Design the catch that locks a fan module in its server bay until a thumb presses it.

Datum: mid-plane x = 0, inner end of the module's top y = 0 (its sides reach on to y = -8.5), module's top face z = 0; mm.
- Bay: roof at z = 0.6, or 0 if the module is lifted. Slots 5 wide at x = ±12 with their locking edges at y = 120.3. The module goes in towards -y and must lock by itself.
- Cover: underside z = -0.8, ends at y = 132, with windows of 5.0 x 7.8 at x = ±12, y = 112.8 to 120.6.
- Handle: a tub 29.2 wide inside and 34 outside, floor at z = -9.2, end wall at y = 153.6. It has an open seat 3.4 wide and 3.2 deep across its walls at y = 102, and a screw boss 6.6 across at y = 116.
- Spring: pushes up at y = 124.5 with 10 to 16 N; 6.6 inside.
- Thumb: 15 N at most. Locked, it must stand a 150 N pull.
- V-0; 100,000 a year.

I make it a lever with its own pivot, moulded in one piece of PC-ABS V0. The plate is 2 thick and 28.4 wide, and runs from the pivot at y = 102 to a grooved pad that ends at y = 146.

Two barbs, 4.2 wide, rise 1.6 above the module. Ramps of 30° let the roof push them down on the way in; square backs lock them. The pull acts above the pivot, so it turns the lever further up against the cover and cannot open it. At 150 N each barb is sheared at the roof's underside, where it is 4.6 long, with only 75 / (4.2 x 4.6) = 3.9 MPa. The pivot's ends are the weak spot: each takes 75 N in the handle's wall, about 1.5 out from the plate, which bends its 3 diameter with 75 x 1.5 / 2.65 = 42 MPa. PC-ABS yields at about 55, so they hold, but with little to spare.

Turned by 7.5°, the barbs lie 0.4 or more below the module's top, so they let go even when it is lifted. Two ribs under the pad then meet the handle's floor and take any harder push.

The thumb feels 10 x 22.5/38 = 6 N, rising to 9.5 N. A tapered spigot centres the spring, and a hole of 8 clears the screw boss.

CAD program (CadQuery, mm):

```python
"""Latch. A lever; its underside is z = 0."""

from math import cos, radians, tan
import cadquery as cq

HEIGHT = 64
T = 0.8
HANDLE_SCREW_Y = 116
FIT = 0.2
SHELF_Z = 52.4
HANDLE_T = 2.4
HANDLE_BOSS = 6.6
LEVER_W, LEVER_T, LEVER_END, PIVOT_D, PIVOT_L = 28.4, 2, 146, 3, 33.6
PIVOT_Y, PIVOT_Z, LEVER_Z = 102, HEIGHT - T - PIVOT_D / 2, HEIGHT - T - LEVER_T
COIL_Y = 124.5
COIL_D = 8
COIL_WIRE = 0.7
CATCH_X, CATCH_W, CATCH_Y, CATCH_L, CATCH_H, RAMP = 12, 4.2, 120, 7, 1.6, 30
STOP_X, STOP_T, STOP_FROM, STOP_LAND, RELEASE = 7, 1.2, 118, (134, 141), 7.5  # the pad's stop, and the lever's angle there


def lean(height, angle):
    return height * tan(radians(angle))


top, pivot, gap = LEVER_T + T + CATCH_H, PIVOT_Z - LEVER_Z, LEVER_Z - SHELF_Z - HANDLE_T
land = [(y, lean(y - PIVOT_Y, RELEASE) + pivot - (gap + pivot) / cos(radians(RELEASE))) for y in STOP_LAND]

latch = (
    cq.Workplane("XY", origin=(0, PIVOT_Y, 0))
    .box(LEVER_W, LEVER_END - PIVOT_Y, LEVER_T, centered=(True, False, False))
    .edges("|Z and >Y")
    .fillet(4)
    .faces(">Z")
    .workplane(origin=(0, HANDLE_SCREW_Y, 0))
    .hole(HANDLE_BOSS + 2 * 0.7)
)

latch = latch.union(
    cq.Workplane("YZ").center(PIVOT_Y, pivot).circle(PIVOT_D / 2).extrude(PIVOT_L / 2, both=True)
)

coil_seat = cq.Solid.makeCone(
    COIL_D / 2 - COIL_WIRE - 3 * FIT, COIL_D / 2 - COIL_WIRE - FIT, 1.5, pnt=cq.Vector(0, COIL_Y, -1.5)
)
latch = latch.union(cq.Workplane(obj=coil_seat))

start = CATCH_Y - CATCH_L
for x in (-CATCH_X, CATCH_X):
    latch = latch.union(
        cq.Workplane("YZ", origin=(x, 0, 0))
        .polyline([(start, LEVER_T), (CATCH_Y, LEVER_T), (CATCH_Y, top), (start + (top - LEVER_T) / tan(radians(RAMP)), top)])
        .close()
        .extrude(CATCH_W / 2, both=True)
    )

for x in (-STOP_X, STOP_X):
    latch = latch.union(
        cq.Workplane("YZ", origin=(x, 0, 0))
        .polyline([(STOP_FROM, 0), *land, (STOP_LAND[1], 0)])
        .close()
        .extrude(STOP_T / 2, both=True)
    )

# thumb grooves
grooves = (
    cq.Workplane("YZ")
    .pushPoints([(LEVER_END - 2.5 * k, LEVER_T) for k in range(1, 5)])
    .circle(0.5)
    .extrude((LEVER_W - 8) / 2, both=True)
)

result = latch.cut(grooves)
```
